This shaft carries the upper disc of a mixproof valve, shuts a 63 mm seat bore against 10 bar, and must leave 85% of a 60.3 mm pipe's section free when it has moved 45 mm down. From the disc's underside when shut, the bore runs from -12 to +13.3 with the disc's rubber seal at +8.7, a 6 mm high shaft seal has its face at +79.3, and a lid with an M54x1.5 thread closes the top at +187; a 12 mm rod slides through the axis in a quad ring at +4 and a guide band above it, and a spring 49 mm outside stands on the shaft at +81. The lower disc waits 3 mm below and has to be sealed against before both move on, pressure alone must not open the valve, the seat is rinsed by a 6 mm lift, and the actuator pulls with up to 6.5 kN; cleaning reaches 120 °C, and 1,800 are built a year.

Pressure must neither open this valve nor find a narrow passage in it. The shaft is therefore a disc and a balancer of nearly equal size, joined by a thin neck, all turned from 316L.

The balancer is 62 mm across, so 10 bar acts only on π/4 × (63² - 62²) = 98 mm², which gives 98 N. The 20 mm neck leaves π/4 × (63² - 20²) = 2800 mm², 98% of the pipe. It is long enough for the open balancer to stand 14.7 mm above the seat, where the way in is π × 63 × 14.7 = 2900 mm².

With the rod's 12.5 mm bore the neck has 191 mm². A pull of 6500 N plus 2800 N from the product makes 49 N/mm².

The balancer is bored to 52.5 mm to house the spring. The disc, at 62.4 mm, throttles the flow while its seat is rinsed. A T groove locks the seat seal, and an undercut groove below holds the seal that meets the lower disc.

The model, in OpenSCAD:

```openscad
// Upper shaft.

$fn = 180;

LOWER_LINE_Z = 131;
LINE_SPACING = 85.3;
UPPER_LINE_Z = LOWER_LINE_Z + LINE_SPACING;
SLIP = 0.1;
RUN = 0.2;
EDGE = 0.5;  // broken edge
LEAD = 1.5;  // lead-in
BROKEN = -EDGE;  // the chamfered corner of a half section
FINE_PITCH = 1.5;
DRILL_POINT = 140;
ROOM_HALF = 30;
SEAT_D = 63;
SEAT_TOP_Z = UPPER_LINE_Z - ROOM_HALF;
// a T groove
SEAL_GROOVE_W = 5;
SEAL_GROOVE_DEPTH = 3.6;
SEAL_MOUTH_W = 2.6;
SEAL_MOUTH_DEPTH = 1;
SEAL_SHOULDER = 1 / 3;
MIDDLE_SEAL_BORE = 60;
MIDDLE_SEAL_H = 3.5;
MIDDLE_FOOT = 2;
MIDDLE_GROOVE_W = 1.5;
// the groove's roof is undercut behind a ledge
MIDDLE_LEDGE = 0.5;
MIDDLE_UNDERCUT = 0.8;
MIDDLE_UNDERCUT_R = 0.6;
QUAD_GROOVE_D = 16.6;
QUAD_GROOVE_W = 3.2;
QUAD_Z = 177;
BAND_T = 1.55;
BAND_W = 3.9;
BAND_Z = 182;
BALANCER_D = 62;
DISC_D = 62.4;  // the gap round the discs throttles the seat cleaning
NECK_D = 20;
NECK_FILLET = 9;
UPPER_DISC_Z = 173;
UPPER_SEAT_SEAL_Z = 181.7;
BALANCER_Z = 246;
BALANCER_BORE = 52.5;
LID_Z = 360;
LID_THREAD_D = BALANCER_BORE + FINE_PITCH;
LID_TAPPED = 12.5;
STEM_D = 20;
ROD_D = 12;
ROD_WAY_D = 12.5;
INNER_SPRING_Z = 254;

function xy(p) = [p[0], p[1]];
function unit(v) = v / norm(v);

// The arc of radius r in the corner p, between the directions u and v of its edges.
function rounded(p, u, v, r) =
    let (
        half = acos(u * v) / 2,
        centre = p + unit(u + v) * r / sin(half),
        from = p + u * r / tan(half) - centre,
        start = atan2(from[1], from[0]),
        sweep = sign(cross(v, u)) * (180 - 2 * half),
        steps = ceil($fn * abs(sweep) / 360)
    )
    [for (i = [0:steps]) let (a = start + sweep * i / steps) centre + r * [cos(a), sin(a)]];

function corner(before, p, after, size) =
    let (u = unit(before - p), v = unit(after - p))
    size > 0 ? rounded(p, u, v, size) : [p - u * size, p - v * size];

// A half section through [radius, height], with the height datum at its origin.
// A third size rounds that corner or, if negative, chamfers it.
module outline(points, datum = 0) {
    n = len(points);
    translate([0, -datum])
        polygon([
            for (i = [0:n - 1])
                let (p = points[i])
                each len(p) == 3
                    ? corner(xy(points[(i + n - 1) % n]), xy(p), xy(points[(i + 1) % n]), p[2])
                    : [p]
        ]);
}

// The half section of a plain ring or groove.
module band(bore, outside, z, height) {
    translate([bore / 2, z])
        square([(outside - bore) / 2, height]);
}

module seat_groove(z) {
    lip = DISC_D / 2 - SEAL_MOUTH_DEPTH;
    floor_r = DISC_D / 2 - SEAL_GROOVE_DEPTH;
    mouth = SEAL_MOUTH_W / 2;
    side = SEAL_GROOVE_W / 2;
    half = [[SEAT_D / 2, mouth], [lip, mouth], [lip - SEAL_SHOULDER * (side - mouth), side], [floor_r, side]];
    outline(concat(
        [for (p = half) [p[0], z + p[1]]],
        [for (i = [len(half) - 1:-1:0]) [half[i][0], z - half[i][1]]]
    ));
}

module middle_groove() {
    floor_r = MIDDLE_SEAL_BORE / 2 - MIDDLE_FOOT;
    ledge = MIDDLE_SEAL_BORE / 2 - MIDDLE_LEDGE;
    roof = MIDDLE_SEAL_H;
    top = roof + MIDDLE_UNDERCUT;
    outline([
        [DISC_D / 2, roof - MIDDLE_GROOVE_W],
        [DISC_D / 2, roof],
        [ledge, roof],
        [ledge - SEAL_SHOULDER * MIDDLE_UNDERCUT, top, MIDDLE_UNDERCUT_R],
        [floor_r, top, MIDDLE_UNDERCUT_R],
        [floor_r, roof - MIDDLE_GROOVE_W]
    ]);
}

module quad_groove(z) {
    band(0, QUAD_GROOVE_D, z - QUAD_GROOVE_W / 2, QUAD_GROOVE_W);
}

datum = UPPER_DISC_Z;
bore = ROD_WAY_D / 2;
disc = DISC_D / 2;
neck = NECK_D / 2;
balancer = BALANCER_D / 2;
room = BALANCER_BORE / 2;
spigot = MIDDLE_SEAL_BORE / 2;
rebate = datum + MIDDLE_SEAL_H;
thread = LID_THREAD_D / 2;

rotate_extrude()
    difference() {
        outline([
            [bore, datum, BROKEN],
            [spigot, datum, -RUN],
            [spigot, rebate],
            [disc, rebate, -RUN],
            [disc, SEAT_TOP_Z, EDGE],
            [neck, SEAT_TOP_Z + LEAD, NECK_FILLET],
            [neck, BALANCER_Z - LEAD, NECK_FILLET],
            [balancer, BALANCER_Z, EDGE],
            [balancer, LID_Z],
            [thread, LID_Z, BROKEN],
            [thread, LID_Z - LID_TAPPED],
            [room, LID_Z - LID_TAPPED],
            [room, INNER_SPRING_Z, 1],
            [STEM_D / 2, INNER_SPRING_Z],
            [STEM_D / 2, INNER_SPRING_Z - 1],
            [bore, INNER_SPRING_Z - 1 - (STEM_D / 2 - bore) / tan(DRILL_POINT / 2)]
        ], datum);
        seat_groove(UPPER_SEAT_SEAL_Z - datum);
        middle_groove();
        quad_groove(QUAD_Z - datum);
        band(0, ROD_D + SLIP + 2 * BAND_T, BAND_Z - datum, BAND_W + RUN);
    }
```
